- Adjustable head of a hand-pumped press jack. Turned by fingers while unloaded, it takes up 0 to 60 mm of empty height, then holds its setting under load.
- Thrust: 118 kN, where the overload valve opens.
- Datum: underside of the saddle, a disc 9.5 mm thick that stays on the screw for good. Its 14 mm bore has 0.5 mm chamfers.
- Below: a Tr 30 x 6 nut, 34 mm long, bore 24 mm, countersunk 4 mm at both ends. Its top lies at the datum when the screw is home. Under it is a 35 mm bore, closed 177 mm below the datum. The screw must not leave the nut.
- Above: a 14.5 mm hole in the beam's pad, 9.5 to 19.5 mm over the datum, centres the head. The tip of an M4 screw enters at 14 mm, 5 mm from the axis; it must retain the head but let it turn.
- 3,000 a year.

The screw has to carry 118 kN and still turn by hand when unloaded. I turn it from quenched and tempered 42CrMo4. The 23 mm thread core sees 118 kN / 415 mm² = 284 MPa. The shoulder under the saddle, counted only from 15 to 23 mm across, sees 118 kN / 239 mm² = 494 MPa, which would crush a plain structural steel.

The threaded part is 92 mm long. With 60 mm wound out, about four turns still bear in the nut. A 22 mm tail passes through the nut's 24 mm bore. Its 4 mm cross hole lies 96 mm below the shoulder, so a pin fitted there after the nut stops the screw at about 60 mm.

On top, a 14.045 mm spigot presses into the saddle. Beyond it a 13.8 mm pilot enters the pad and ends 0.5 mm short of the hole's full depth. A groove 9.2 mm across and 4.6 mm wide gives the M4 tip room, so the head turns but cannot drop out.

The model, in CadQuery:

```python
"""Extension screw. Its spigot carries the saddle, and stands out of it as the grooved pilot in the pad; a pin through its tail stops it under the nut."""

from math import ceil, radians, tan
import cadquery as cq

SADDLE_PILOT_D = 13.8
SADDLE_PILOT_H = 9.5
KEEPER_Z = 4.5
KEEPER_GROOVE_D, KEEPER_GROOVE_W = 9.2, 4.6  # round the pilot, for the tip of the pad's M4 screw
LEAD_IN = 0.5
SCREW_D, SCREW_PITCH, SCREW_L, SCREW_TRAVEL = 30, 6, 92, 60  # ISO 2904 Tr 30 x 6
SCREW_ANGLE, SCREW_ROOT_W, CREST_PLAY = 30, 2, 0.5
SCREW_EDGE = 2.5  # blunts the thread's run-out, and leaves the saddle shoulder enough to bear on
TAIL_D = 22
TAIL_L = 11
STOP_PIN_D = 4
RAM_NUT_L = 34
SADDLE_T = 9.5
SPIGOT_D, SPIGOT_GRIP = 14, 0.045  # pressed through the saddle
STOP_PIN_Z = -RAM_NUT_L - SCREW_TRAVEL - STOP_PIN_D / 2  # from the screw's shoulder
KEEPER_GROOVE_Z = SADDLE_T + KEEPER_Z - KEEPER_GROOVE_W / 2
SCREW_CORE = SCREW_D - SCREW_PITCH - 2 * CREST_PLAY


def thread_groove(root, crest):
    """One turn of the trapezoidal thread's groove, from its root diameter to past its crests; it starts on +x at z = 0."""
    depth = 1.2 * (crest - root) / 2
    mouth = SCREW_ROOT_W / 2 + depth * tan(radians(SCREW_ANGLE / 2))
    helix = cq.Wire.makeHelix(SCREW_PITCH, SCREW_PITCH, root / 2)
    return (
        cq.Workplane("XZ")
        .polyline([
            (root / 2, -SCREW_ROOT_W / 2),
            (root / 2 + depth, -mouth),
            (root / 2 + depth, mouth),
            (root / 2, SCREW_ROOT_W / 2),
        ])
        .close()
        .sweep(helix, isFrenet=True)
    )


def extension_blank():
    """Origin at the shoulder."""
    screw_r, tail_r = SCREW_D / 2, TAIL_D / 2
    spigot_r, pilot_r = (SPIGOT_D + SPIGOT_GRIP) / 2, SADDLE_PILOT_D / 2
    bottom, top = -SCREW_L - TAIL_L, SADDLE_T + SADDLE_PILOT_H
    return (
        cq.Workplane("XZ")
        .polyline([
            (0, bottom),
            (tail_r - LEAD_IN, bottom),
            (tail_r, bottom + LEAD_IN),
            (tail_r, -SCREW_L),
            (screw_r, -SCREW_L + screw_r - tail_r),
            (screw_r, -SCREW_EDGE),
            (screw_r - SCREW_EDGE, 0),
            (spigot_r, 0),
            (spigot_r, SADDLE_T),
            (pilot_r, SADDLE_T + 2 * LEAD_IN),
            (pilot_r, top - LEAD_IN),
            (pilot_r - LEAD_IN, top),
            (0, top),
        ])
        .close()
        .revolve(360, (0, 0, 0), (0, 1, 0))
    )


groove = thread_groove(SCREW_CORE, SCREW_D)
screw = extension_blank()
for turn in range(ceil(SCREW_L / SCREW_PITCH) + 1):
    screw = screw.cut(groove.translate((0, 0, -turn * SCREW_PITCH)))

keeper_groove = (
    cq.Workplane("XY", origin=(0, 0, KEEPER_GROOVE_Z))
    .circle(SCREW_D / 2)
    .circle(KEEPER_GROOVE_D / 2)
    .extrude(KEEPER_GROOVE_W)
)
stop_pin_hole = (
    cq.Workplane("YZ", origin=(0, 0, STOP_PIN_Z))
    .circle(STOP_PIN_D / 2)
    .extrude(SCREW_D, both=True)
)

result = screw.cut(keeper_groove).cut(stop_pin_hole)
```
